A belt-drive motor of 1.5 kg hangs shaft upwards under four pillars in a robot's base, and needs a plate between them that lets it slide 2.5 mm to tighten the belt. From the motor's shaft, with x pointing away from the driven shaft, the pillars have M4 threads at (−21.5, ±48) and (4.5, ±41) mm; the motor is 60 mm square with a 50 mm spigot 2.5 high and four M5 clearance holes on a 70 mm circle, and the flange of its pulley, 47.4 mm across, starts 4.5 mm above the motor's face. The motor's torque peaks at about 1.4 N·m, and 400 plates are needed a year.

The motor's screws come up from below and must find thread in the plate. I give M5 one diameter, which makes the plate 5 mm thick, and choose mild steel because one diameter is enough in it. It is laser cut, tapped and zinc plated.

The outline is two rectangles laid over each other: 62 mm square over the motor's flange, and 40 by 109 mm to reach the pillars, which stand outside the motor.

Each pillar screw passes a slot 4.5 mm wide with 2.5 mm between its end centres, along the line of the two shafts. The motor is pulled back and the screws are tightened; 1.25 mm either way from the middle takes up 2.5 mm of belt length.

The 50.3 mm hole centres the spigot. It also clears the pulley's flange, which starts 0.5 mm below the plate's upper face, by about 1.4 mm all round.

The part in build123d (millimetres):

```python
"""J1 motor plate. The origin is on the motor's shaft. It is drawn upside down: z = 0 lies on the pillars, z = 5 on the motor."""

import math
from collections import namedtuple
from functools import cache
from build123d import *

J2_HEIGHT = 356
DOWN = Rot(180, 0, 0)
HERE = Location()
LEAD = 0.5
PITCH = {3: 0.5, 4: 0.7, 5: 0.8, 6: 1, 8: 1, 10: 1.5, 16: 1.5}
CLEAR = {3: 3.4, 4: 4.5, 5: 5.5, 6: 6.6}
Gear = namedtuple("Gear", "size d ring_pcd ring_n m ring length hub pcd n bore journal race cup wall grams")
GEAR20 = Gear(20, 90, 84, 12, 3, 19.5, 29, 70, 62, 16, 24, 30, 42, 51, 10, 890)
Servo = namedtuple("Servo", "watts side length flange spigot pcd m n shaft reach amps grams")
SERVO400 = Servo(400, 60, 120, 8, 50, 70, 5, 4, 14, 20, 2.5, 1480)
Drive = namedtuple("Drive", "gear ratio servo fixed moving heading centres teeth belt shaft pulley face way bolts")
J1_FACE = 180
J1 = Drive(GEAR20, 80, SERVO400, Pos(0, 0, J1_FACE) * DOWN, Pos(0, 0, J1_FACE - J2_HEIGHT) * DOWN,
           0, 57.5, 28, 9, 30, 38.5, 55, -1, ((-21.5, 48), (-21.5, -48), (4.5, 41), (4.5, -41)))
PAD_R = 2.7  # corner radius of a sector cut, which this plate does not have


def tangents(circles, inset=0):
    """For each circle of a chain: centre, radius, and the bearings at which the outline meets and leaves it."""
    leave = []
    for (x0, y0, r0), (x1, y1, r1) in zip(circles, (*circles[1:], circles[0])):
        leave.append(math.atan2(y1 - y0, x1 - x0) - math.acos((r0 - r1) / math.hypot(x1 - x0, y1 - y0)))
    chain = []
    for (x, y, r), start, end in zip(circles, (leave[-1], *leave), leave):
        sweep = (end - start) % math.tau if r > 0 else -((start - end) % math.tau)
        chain.append((Vector(x, y), r - inset, start, start + sweep))
    return chain


def outline(shape, inset=0):
    """The closed wire of an outline, moved inward by inset."""
    arcs = [[c + Vector(math.cos(a), math.sin(a)) * r for a in (a0, (a0 + a1) / 2, a1)]
            for c, r, a0, a1 in tangents(shape, inset)]
    return Wire([edge for arc, after in zip(arcs, arcs[1:] + arcs[:1])
                 for edge in (Edge.make_three_point_arc(*arc), Edge.make_line(arc[2], after[0]))])


def rod(place, d, z0, z1):
    return Solid.make_cylinder(d / 2, abs(z1 - z0), Plane(place * Pos(0, 0, min(z0, z1))))


def spun(*profile):
    """A solid of revolution about z through (radius, z); a list among the points is a curved stretch."""
    runs = [[Vector(r, 0, z) for r, z in (part if isinstance(part, list) else [part])] for part in profile]
    edges = []
    for run, after in zip(runs, runs[1:] + runs[:1]):
        edges += [Edge.make_spline(run)] if len(run) > 1 else []
        edges.append(Edge.make_line(run[-1], after[0]))
    return Solid.revolve(Face(Wire(edges)), 360, Axis.Z)


def circle_of(place, pcd, count, phase=0.5):
    return [place * Rot(0, 0, 360 * (k + phase) / count) * Pos(pcd / 2, 0, 0) for k in range(count)]


def up(place, z):
    return place * Pos(0, 0, z)


Cut = namedtuple("Cut", "kind place d depth more", defaults=(0,))


def cuts(kind, places, d, depth, more=0):
    return [Cut(kind, place, d, depth, more) for place in places]


def pilot_drill(cut):
    """Size and full depth of the drill that makes a hole, or goes before its tap or reamer."""
    if cut.kind == "tap":
        return cut.d - PITCH[cut.d], cut.depth + 2 * PITCH[cut.d]
    return (round(cut.d - 0.2, 1), cut.depth + 1) if cut.kind == "ream" else (cut.d, cut.depth)


def sector(wide, radius, start, end):
    with BuildSketch() as plan:
        with BuildLine():
            outer, inner = (CenterArc((0, 0), radius + side * wide / 2, start, end - start) for side in (1, -1))
            Line(outer @ 0, inner @ 0)
            Line(outer @ 1, inner @ 1)
        make_face()
        fillet(plan.vertices(), PAD_R)
    return plan.face()


@cache
def cutter(kind, d, depth, more):
    r = d / 2
    with BuildPart() as tool:
        if kind == "face":
            Box(900, 900, 40, align=(Align.CENTER, Align.CENTER, Align.MIN))
        elif kind in ("recess", "spot", "gland"):
            add(rod(HERE, d, -depth, 0))
        elif kind == "seat":
            add(spun((0, 0), (0, -depth), (r, -depth), (r, -LEAD), (r + LEAD, 0)))
        elif kind == "sink":
            add(spun((0, 0), (0, -r), (r, 0)))
        elif kind == "pocket":
            extrude(Face(outline(more)), depth, dir=(0, 0, -1))
        elif kind == "sector":
            extrude(sector(d, *more), depth, dir=(0, 0, -1))
        elif kind in ("track", "slot"):
            with BuildSketch():
                if kind == "slot":
                    SlotCenterToCenter(more, d)
                elif more[2] - more[1] < 360:
                    SlotArc(Edge.make_circle(more[0], start_angle=more[1], end_angle=more[2]), d)
                else:
                    Circle(more[0] + r)
                    Circle(more[0] - r, mode=Mode.SUBTRACT)
            extrude(amount=depth, dir=(0, 0, -1))
        else:
            drill, deep = pilot_drill(Cut(kind, HERE, d, depth))
            step = [(drill / 2, -deep), (drill / 2, -depth)] if drill < d else []
            add(spun((0, 0), (0, -deep - drill / 2 * math.tan(math.radians(20))), *step, (r, -depth), (r, 0)))
    return tool.part.solid()


def machine(features):
    """Takes the features out of the part that is being built: faces and bores one by one, then the holes."""
    drilled = ("hole", "tap", "ream")
    shaped = lambda c: c.place * cutter(c.kind, c.d, c.depth, c.more)
    for cut in features:
        if cut.kind not in drilled:
            add(shaped(cut), mode=Mode.SUBTRACT)
    if holes := [shaped(cut) for cut in features if cut.kind in drilled]:
        add(holes, mode=Mode.SUBTRACT)


def plate_thick(drive):
    """A motor plate gives the motor's screws one diameter of thread."""
    return drive.servo.m


def servo_bolts(place, servo, count):
    return circle_of(place * Rot(0, 0, 45), servo.pcd, count, 0)


def motor_plate_taps(drive):
    return cuts("tap", servo_bolts(up(HERE, plate_thick(drive)), drive.servo, 4), drive.servo.m, plate_thick(drive) + 2)


drive = J1
tapped = True

xs, ys = zip(*drive.bolts)
with BuildPart() as part:
    with BuildSketch():
        RectangleRounded(drive.servo.side + 2, drive.servo.side + 2, 3)
        with Locations(((min(xs) + max(xs)) / 2, 0)):
            RectangleRounded(max(xs) - min(xs) + 14, 2 * (max(ys) + plate_thick(drive)) + 3, 3)
        Circle(drive.servo.spigot / 2 + 0.15, mode=Mode.SUBTRACT)
        with Locations(*drive.bolts):
            SlotCenterToCenter(2.5, CLEAR[4], mode=Mode.SUBTRACT)
    extrude(amount=plate_thick(drive))
    machine(motor_plate_taps(drive) if tapped else [])

result = part.part
```
